A take-out robot of 3 t stands on a welded base, and this crossmember joins the base's front and rear rails. The rails' inner faces are 1,640 mm apart and the rails are 100 mm high; the member must lie flush with them top and bottom, because a 10 mm deck plate rests on it. On two of the three members in each robot, a column of 200 mm (across the member) by 150 mm stands on the deck, its middle 206 mm from the rear rail. It brings 17 kN down and a couple of 3.5 kN m that bends the member, and when the arm runs into its end stop, 15 kN m that twists it. The base is painted after welding, and 120 members are needed a year.

Twist decides the section. A channel of 10 mm plate, 200 mm wide with 90 mm flanges, would see about 1,180 MPa under 15 kN m. A closed box of 200 x 100 x 10 mm sees 15 kN m / (2 x 190 x 90 x 10 mm³) = 44 MPa.

The 200 mm width puts the box's side walls under the edges of the column. The 100 mm height makes it flush with the rails.

In bending, 17 kN at 206 mm from one end gives 3.1 kN m. With the couple that is at most 6.6 kN m, or 39 MPa on a section modulus of 168 cm³.

S235 hollow section welds without preparation and needs only two square saw cuts, at 1,640 mm. It has no holes, so all three members are the same and can go in either way round.

The model, in CadQuery:

```python
"""Bearer."""

import cadquery as cq

depth = 1800
post = 80
broad = 100
heavy = 200
heavy_wall = 10


def box_tube(size, t, r):
    """A hollow section along Y, from the origin corner."""
    w, length, h = size
    bore = (
        cq.Workplane("XY", origin=(t, 0, t))
        .box(w - 2 * t, length, h - 2 * t, centered=False)
        .edges("|Y")
        .fillet(r - t)
    )
    return (
        cq.Workplane("XY")
        .box(w, length, h, centered=False)
        .edges("|Y")
        .fillet(r)
        .cut(bore)
    )


cross_l = depth - 2 * post
size = (heavy, cross_l, broad)
t = heavy_wall
r = 2 * heavy_wall

result = box_tube(size, t, r)
```
